A robot's sensor deck stands above its frame on two of these, one on the inner face of each side rail. Measure from the M8 strut bolt near the rail's rear end, x forward and z up. The rail offers that bolt and two M6 threads at (329, −23) and (357, −25). The deck's folded wings bolt on with M6 at (17, 141), (17, 121), (145, 135) and (145, 116), and a cross bar with M6 at (115, 89). Deck and load weigh up to 10 kg together. Cables leave a box behind the piece at z 14, from x 179 to 314, and must stay within reach from outside. It stands in snow and salt; 40 a year.

All the joints lie in one plane, so a flat plate does the work without a bend. It is laser cut from 3 mm 5052, its edges are broken for the hands that reach past them, and it is powder coated against salt.

The plate is an arch. A rear leg comes down to the strut bolt, which thus clamps it without a fixing of its own, and a front foot sits on the two rail threads. Between them the plate is open, so the cable glands can be reached with a spanner.

The deck's bolts sit in the high rear part, in two pairs 128 mm apart, so the deck can't rock. Holes are 6.6 mm for M6 and 9 mm for M8, which leaves play for a welded frame. A nose runs on forward to 519 mm.

The part in build123d (millimetres):

```python
"""Side plate. Points, except FOOT_BOLTS, are given as x forward from the rear axle and y up from the ground; the finished solid has its origin on the strut bolt, at mid thickness, and its y is the brief's z."""

import math
from build123d import *

PLATE = 3
CLEAR = {3: 3.4, 4: 4.5, 5: 5.5, 6: 6.6, 8: 9}  # clearance holes
RAIL_SLOPE = 6
STRUT_TOP = (103, 368)
FOOT_BOLTS = [(330, 12), (358, 12)]  # along the rail from the strut bolt, and above the rail's middle


def polar(r, angle, about=(0, 0)):
    return about[0] + r * math.cos(math.radians(angle)), about[1] + r * math.sin(math.radians(angle))


def on_rail(along, above=0):
    return polar(above, 90 - RAIL_SLOPE, polar(along, -RAIL_SLOPE, STRUT_TOP))


SIDE_PLATE = [(24, 378, 10), (20, 484, 4), (85, 526, 4), (476, 493, 3), (525, 446, 3), (622, 433, 6), (622, 385, 6), (506, 404, 5), (506, 328, 3), (420, 336, 3), (420, 358, 3),
              (474, 354, 6), (474, 410, 5), (275, 449, 20), (207, 446, 8), (183, 472, 10), (103, 471, 15), (78, 456, 15), (78, 394, 6), (122, 386, 6), (122, 350, 6), (62, 350, 10)]
DECK_Z = 465
DECK_BOLTS = [(120, 509), (120, 489), (248, 503), (248, 484)]
DECK_BAR = 16
POD_X = 218


def outline(corners):
    """A polygon; a third number at a corner is its radius."""
    with BuildSketch() as sketch:
        with BuildLine():
            Polyline(*[c[:2] for c in corners], close=True)
        make_face()
        for c in corners:
            if len(c) > 2:
                fillet(sketch.vertices().sort_by_distance((*c[:2], 0))[0], c[2])
    return sketch.sketch


def holes(places, d):
    with BuildSketch() as sketch:
        with Locations(*places):
            Circle(d / 2)
    return sketch.sketch


def datum(point, t):
    """Sketch plane of a plate that is drawn in the robot's side view, with its origin at that point."""
    return Plane(origin=(-point[0], -point[1], -t / 2))


CUT = Mode.SUBTRACT

with BuildPart() as plate:
    with BuildSketch(datum(STRUT_TOP, PLATE)):
        add(outline(SIDE_PLATE))
        add(holes([STRUT_TOP], CLEAR[8]), mode=CUT)
        add(holes([*DECK_BOLTS, (POD_X, DECK_Z - DECK_BAR / 2), *(on_rail(*b) for b in FOOT_BOLTS)], CLEAR[6]), mode=CUT)
    extrude(amount=PLATE)

result = plate.part
```
